- Keeps two optical barrels up in their half-round saddles inside a fibre module, and closes the radio screen behind the ports.
- Datum: the module's underside and centreline, in mm.
- Barrels: axes 3.35 up, 3.125 either side. Their necks are 3.2 across and 1.2 long, between 4.9 flanges.
- Frame: a metal pocket open below, 11.4 wide at its mouth and 11.3 at the top, which ends at the axes' height.
- Cover: a springy steel floor, inner face 0.15 up, slides over from the rear afterwards and should press lightly.
- A latch lever's tail, 2.7 wide with a 1.2 spine, rises at the centre to about 2.3.
- Plug forces go into the frame, not here.
- Number needed: 200,000 a year.

Screening calls for metal, and the outline is a flat yoke with two half rounds, so I die cast it in zinc with a single pull. Black nickel keeps the surface conducting.

It is 1.1 thick in the 1.2 grooves and 11.2 wide in the pocket. The half rounds have a 1.65 radius and touch the 1.6 radius necks at the bottom.

The foot stands at 0.12, so the floor at 0.15 springs by 0.03 and pushes the yoke up. More would bow the floor further out of the module's section. The price is that the barrels are trapped, not clamped, and may float slightly at the loose end of the tolerances.

The rear lower edge has a 0.3 chamfer for the floor to ride up on. An arch in the middle, 3.1 wide and narrowing above 1.7, clears the lever.

The model, in FreeCAD:

```python
"""Retainer. The lower half of the saddles and of the screen behind the ports, lying flat on its rear face; its arch clears the latch lever's tail.

x runs from the module's centreline and y is the height above its underside; the front face is at z = 0."""

import math

import FreeCAD as App
import Part
from FreeCAD import Vector

PORT_PITCH = 6.25
AXIS_Z = 3.35
PORTS = [(side * PORT_PITCH / 2, AXIS_Z) for side in (-1, 1)]
NECK_D, NECK_L = 3.2, 1.2
DRAFT = 1
WINDOW_W = 11.4
PLAY = 0.05
SADDLE_T = NECK_L - 2 * PLAY
T = 0.15
RETAINER_W, NIP = WINDOW_W - 0.2, 0.03

LEAN = SADDLE_T * math.tan(math.radians(DRAFT / 2))  # how far the sides lean in over the thickness
BOTTOM, TOP = T - NIP, AXIS_Z - PLAY


def mirrored(half, z=0):
    """A closed outline from its right half."""
    points = [*half, *[(-x, y) for x, y in reversed(half)]]
    return Part.makePolygon([Vector(x, y, z) for x, y in [*points, points[0]]])


# the yoke's block, narrowing downwards
front = mirrored([(RETAINER_W / 2, TOP), (RETAINER_W / 2, BOTTOM)])
rear = mirrored(
    [(RETAINER_W / 2 - LEAN, TOP - LEAN), (RETAINER_W / 2 - LEAN, BOTTOM + LEAN)],
    -SADDLE_T,
)
retainer = Part.makeLoft([front, rear], True, True)

# the arch, open at the bottom edge
front = mirrored([(0.75, 2.4), (1.55, 1.7), (1.55, -1)])
rear = front.makeOffset2D(LEAN, 2).Wires[0].translated(Vector(0, 0, -SADDLE_T))
arch = Part.makeLoft([rear, front], True, True)
retainer = retainer.cut(arch)

# the saddles
for x, z in PORTS:
    saddle = Part.makeCone(
        NECK_D / 2 + PLAY + LEAN,
        NECK_D / 2 + PLAY,
        SADDLE_T,
        Vector(x, z + PLAY, -SADDLE_T),
        Vector(0, 0, 1),
    )
    retainer = retainer.cut(saddle)

# lead-in for the cover's floor
edges = [
    e
    for e in retainer.Edges
    if e.CenterOfMass.z < -SADDLE_T + 0.001 and e.CenterOfMass.y < BOTTOM + LEAN + 0.001
]
retainer = retainer.makeChamfer(0.3, edges)

result = retainer
Part.show(result)
```
